- Lower end fitting of a spring balancer: it ties the pull rod to a pin on the robot's frame and lets the rod turn about its own axis, since coil springs twist as they are squeezed.
- Datum: the pin's centre, with x along the rod.
- Pin side: spherical roller bearing 30 x 62 x 20, centred, with an 8 mm sealing ring on each side. The space across is 36 mm between the pin's collar and its end washer.
- Rod side: the rod's end plug has a 30.1 mm bore from x = 85 to 95. A thrust ball bearing 30 x 47 x 11 follows, from 95 to 106, and a 12 mm washer lies on it. The washer takes the whole pull.
- Pull: up to 22 kN, rising and falling with each cycle.
- Dusty, damp plant floor.
- 600 needed yearly.

A ring with a neck would waste most of a solid block, so at this volume it is cast in steel and only its faces, seats and thread are machined.

The ring is about 90 mm across, which leaves some 14 mm round the 62 mm bearing. A 2 mm shoulder, from 6 to 8 mm inside one face, centres the bearing in the 36 mm width and leaves room for both sealing rings.

The neck ends in a spigot of 29.94 mm, from x = 84.5 to 106. It passes through the plug, centres the thrust bearing and ends flush with it. An M16 thread, 28 mm deep, holds the washer that takes the pull. This is the smallest section that takes the pull: 22 kN on the 503 mm² left round the thread is 44 MPa. The 32 mm neck carries 27 MPa.

The neck's shoulder lies at x = 84.5, so that the rod is free to turn. The plug's 10 mm and the bearing's 11 mm take 21 mm of the 21.5 mm between shoulder and washer, which leaves 0.5 mm of play, and the M16 screw clamps the washer to the spigot's end. With the shoulder at 85, where the plug begins, there would be no play: if plug or bearing were slightly over size, the screw would clamp both against the shoulder.

The part in OpenSCAD (millimetres):

```openscad
// Swivel eye.

$fn = 180;

EYE_D = 90;
EYE_W = 36;
EYE_NECK = 85;
EYE_SPIGOT = 21;
ROD_D = 40;
EYE_BEARING = [30, 62, 20];  // 22206
SWIVEL_BEARING = [30, 47, 11];  // 51106
SWIVEL_PLAY = 0.5;  // along the rod, so that the screw clamps the washer to the spigot and leaves plug and bearing free
STOCK = 4;
LEAD_IN = 0.8;
PLAY = 0.06;
PRESS = 0.04;
PITCH = 2;  // M16
eps = 0.01;

// Points of an arc of radius r in the corner p between a and b.
function corner(a, p, b, r, steps = 24) =
    let (
        u = (a - p) / norm(a - p),
        v = (b - p) / norm(b - p),
        angle = acos(u * v),
        centre = p + (u + v) / norm(u + v) * r / sin(angle / 2),
        start = p + u * r / tan(angle / 2) - centre,
        from = atan2(start.y, start.x),
        sweep = (cross(u, v) < 0 ? 1 : -1) * (180 - angle)
    )
    [for (i = [0:steps]) centre + r * [cos(from + sweep * i / steps), sin(from + sweep * i / steps)]];

// An outline through corners [x, y] or [x, y, radius].
function outline(points) =
    let (n = len(points), flat = [for (p = points) [p.x, p.y]])
    [for (i = [0:n - 1])
        each len(points[i]) == 3
            ? corner(flat[(i + n - 1) % n], flat[i], flat[(i + 1) % n], points[i][2])
            : [flat[i]]];

// A half section [radius, z] revolved about z.
module turned(profile) {
    rotate_extrude() polygon(outline(profile));
}

// The cutters work down from z = 0, the face stands above it.
module face(d, depth) {
    cylinder(d = d, h = depth);
}

module bore(d, depth) {
    translate([0, 0, -depth]) cylinder(d = d, h = depth + eps);
}

module seat(d, depth) {
    r = d / 2;
    turned([[0, eps], [r + LEAD_IN, eps], [r + LEAD_IN, 0], [r, -LEAD_IN], [r, -depth], [0, -depth]]);
}

module spigot(d, depth, rough) {
    r = d / 2;
    turned([[r - LEAD_IN, 0], [r - LEAD_IN, eps], [rough / 2, eps], [rough / 2, -depth], [r, -depth], [r, -LEAD_IN]]);
}

module tap(d, depth) {
    r = d / 2;
    core = r - PITCH / 2;
    floor_depth = depth + 2 * PITCH;
    turned([[0, eps], [r, eps], [r, -depth], [core, -depth], [core, -floor_depth], [0, -floor_depth]]);
}

module drafted_hole(radius, half) {
    wide = radius + 0.04 * half;
    turned([[0, -half - eps], [wide, -half - eps], [wide, -half], [radius, 0],
            [wide, half], [wide, half + eps], [0, half + eps]]);
}

module eye_casting() {
    half = EYE_W / 2 + 3;
    difference() {
        union() {
            turned([[0, -half], [EYE_D / 2 - 1, -half, 7], [EYE_D / 2, 0], [EYE_D / 2 - 1, half, 7], [0, half]]);
            rotate([0, 90, 0])
                turned([[0, 32], [16, 32], [16, 58], [ROD_D / 2 + 2, 76, 4], [ROD_D / 2 + 2, EYE_NECK + 2],
                        [ROD_D / 2, EYE_NECK + EYE_SPIGOT + 2], [0, EYE_NECK + EYE_SPIGOT + 3]]);
        }
        drafted_hole(24, half);
    }
}

difference() {
    eye_casting();

    translate([0, 0, EYE_W / 2]) {
        face(EYE_D + 10, STOCK);
        seat(EYE_BEARING[1] - PRESS, (EYE_W + EYE_BEARING[2]) / 2);
    }

    translate([0, 0, -EYE_W / 2]) rotate([180, 0, 0]) {
        face(EYE_D + 10, STOCK);
        bore(EYE_BEARING[1] - 5, 9);
        seat(EYE_BEARING[1], 6);
    }

    translate([EYE_NECK + EYE_SPIGOT, 0, 0]) rotate([0, 90, 0]) {
        face(50, STOCK);
        spigot(SWIVEL_BEARING[0] - PLAY, EYE_SPIGOT + SWIVEL_PLAY, ROD_D + 6);
        tap(16, 28);
    }
}
```
